A control box stands on a post in the open shop, and people will lean on it. Stiffen the joint between the post and its floor plate with one piece in the middle of each of the post's four sides, 96 a year in all.

The post is a 63.5 mm square tube with a 2.3 mm wall and corners rounded to 4.5 mm. The floor plate is 230 mm square and 9.5 mm thick, with anchors 90 mm from the post's axes in both directions. On one side the cables leave the post through two grommets with rims 24 mm across. They are centred 15.5 mm to each side of the middle and 26.5 mm above the plate. The piece has to pass between them, and all four should be the same.

Reckon with 200 N sideways at a height of 1,200 mm.

The grommets set the thickness: between their rims only 31 - 24 = 7 mm are free. A 4.76 mm S235 plate passes with 1.1 mm on each side, and one shape then fits all four places.

It is a laser-cut triangle, 78 mm along the floor plate and 90 mm up the post, welded on both edges and painted with the post. On the grommets' side the edge on the post is welded only from 40 mm above the plate upward: the rims reach up to 38.5 mm, and a 3 mm bead does not fit into the 1.1 mm beside them. The foot ends 5 mm inside the plate's edge, which leaves room for the weld. It also reaches 20 mm past the line of the anchors, so the middle of each side is stiffened out to that line.

Both tips are cut off 8 mm wide, because a sharp point would burn away in welding.

The inner corner is cut off at 45 degrees, 6 mm along each edge. A square one would land on the weld round the post's foot, and the 3 mm bead would hold a piece that touches the post 3 mm off the plate. The cut leaves 6 - 3 = 3 mm free along each edge, so the piece seats on both.

The post hardly needs the help for strength: without gussets, 200 N x 1,190 mm over 10,680 mm³ is 22 MPa at the floor plate. It is weakest just above, where the grommets sit in two 20 mm holes in one side: 200 N x 1,164 mm over the 6,210 mm³ left there is 37 MPa, and S235 yields at 235 MPa. What the gussets add is a foot that does not rock when somebody presses a button.

The model, in build123d:

```python
"""Post gusset. x = 0 is the post's face, y = 0 the middle of its side, and z = 0 the top of the floor plate."""

from build123d import *

PL5 = 4.76
ADD = Mode.ADD
X, Y, Z = Vector(1, 0, 0), Vector(0, 1, 0), Vector(0, 0, 1)
WAYS = {"x": X, "y": Y, "z": Z}


def across(axis, at):
    return Plane(WAYS[axis] * at, x_dir=Y if axis == "x" else X, z_dir=-Y if axis == "y" else WAYS[axis])


def about(half, middle=0):
    return (middle - half, middle + half)


def outline(plane, corners):
    """A sketch through corners (u, v) or (u, v, radius)."""
    with BuildSketch(plane) as sketch:
        Polygon(*[c[:2] for c in corners], align=None)
        for u, v, r in (c for c in corners if c[2:] and c[2]):
            fillet(sketch.vertices().sort_by_distance((u, v, 0))[0], r)
    return sketch.sketch


def prism(axis, span, corners, mode=ADD):
    extrude(outline(across(axis, min(span)), corners), abs(span[1] - span[0]), dir=WAYS[axis], mode=mode)


with BuildPart() as part:
    prism("y", about(PL5 / 2), [(6, 0), (78, 0), (78, 8), (8, 90), (0, 90), (0, 6)])  # the inner corner clears the weld round the post's foot

result = part.part
```
